A pool hose must turn endlessly on its cleaner, under up to 100 N of pull and some side load. The hose cone's journal is 39 in diameter and lies between a 42.8 flange and a 49 collar, so nothing can be threaded onto it from an end.

Measure from the end face of the cleaner's neck, outward positive. The flange's face is at −12.15, the collar's at +4.15. The neck's bore is 43.6 in diameter down to −8.9, and 47 behind that. Two opposite keyways, 14.8 wide, lead through the narrow part; behind them are stops at a quarter turn and a slight detent. The neck is 51 outside.

Air or water leaking in here costs suction. The joint runs in chlorinated water with fine sand, without grease, and the owner should be able to take it out and rinse it. Each cleaner takes two of your piece: 120,000 a year.

Since the journal is trapped between flange and collar, the bearing has to be split. Each piece is a half shell, and two identical ones close round the journal with a 0.1 mm seam. One tool makes both, drawn square to the seam.

Acetal slides well when wet and needs no grease. The bore is 39.3 mm, and the shell is 16 mm long in a space of 16.3 mm. That leaves 0.15 mm all round and at each end: free to turn, yet close enough to limit the leak without a seal that sand would wear.

The sleeve is 43.5 mm outside and fills the neck. A 54 mm rim, 4 mm thick, lies on the end face and takes thrust inward. For the pull outward, each half has a lug 14 mm wide and 3 mm thick. It goes in by a keyway and turns behind the neck's shoulder. The 100 N pull gives 100 / (2 × 14 × 1.5) = 2.4 MPa there.

The owner turns the bearing by two tabs, one on each half's rim, in line with the lug: 14 mm wide, 6 mm high and 3.5 mm thick at the root. A plain rim is too little to hold: the cone spins freely inside it, and it is smooth, round and only 1.5 mm proud of the neck, so wet fingers slip at the detent. The tabs stand 7.5 mm proud of the neck, and show where the lugs are when these go to the keyways. Each half still draws square to the seam.

The model, in CadQuery:

```python
"""Swivel bearing. One half, about the X axis, with the neck's end at x = 0."""

import cadquery as cq

BEARING_R, BEARING_T, BEARING_L, BEARING_SEAT_R, BEARING_SEAM = 27, 4, 12, 21.8, 0.1
CONE_JOURNAL_R = 19.5
SWIVEL_PLAY = 0.15
BAYONET_R = 23.3
BAYONET_W = 14
BAYONET_T = 3
BEARING_TAB_H, BEARING_TAB_DRAFT = 6, 1


def half_turn(*points):
    """The half of a ring about X that stands on the seam."""
    return cq.Workplane("XY").polyline(points).close().revolve(180, (0, 0, 0), (1, 0, 0))


bore, r = CONE_JOURNAL_R + SWIVEL_PLAY, BEARING_SEAT_R - 0.05
lug = half_turn(
    (-BEARING_L + 0.1, r - 0.5),
    (-BEARING_L + 0.8, BAYONET_R),
    (BAYONET_T - BEARING_L - 0.1, BAYONET_R),
    (BAYONET_T - BEARING_L, r - 0.5),
).intersect(
    cq.Workplane("XY", origin=(-BEARING_L / 2, 0, 0)).box(BEARING_L, BAYONET_W, BEARING_R, centered=(True, True, False))
)

# a finger tab in line with the lug, to turn the bearing by
tab = (
    cq.Workplane("XY", origin=(BEARING_T / 2, 0, BEARING_R - 3))
    .placeSketch(cq.Sketch().rect(BEARING_T - 0.4, BAYONET_W).vertices().fillet(1))
    .extrude(BEARING_TAB_H + 3, taper=BEARING_TAB_DRAFT)
)

above_seam = cq.Workplane("XY", origin=(0, 0, BEARING_SEAM / 2)).box(
    4 * BEARING_R, 4 * BEARING_R, 2 * BEARING_R, centered=(True, True, False)
)

bearing = (
    half_turn(
        (-BEARING_L, bore),
        (-BEARING_L + 0.1, r),
        (0, r),
        (0.2, BEARING_R),
        (BEARING_T - 1, BEARING_R),
        (BEARING_T - 0.15, BEARING_R - 1),
        (BEARING_T, bore),
    )
    .union(lug)
    .union(tab)
    .intersect(above_seam)
)

result = bearing
```
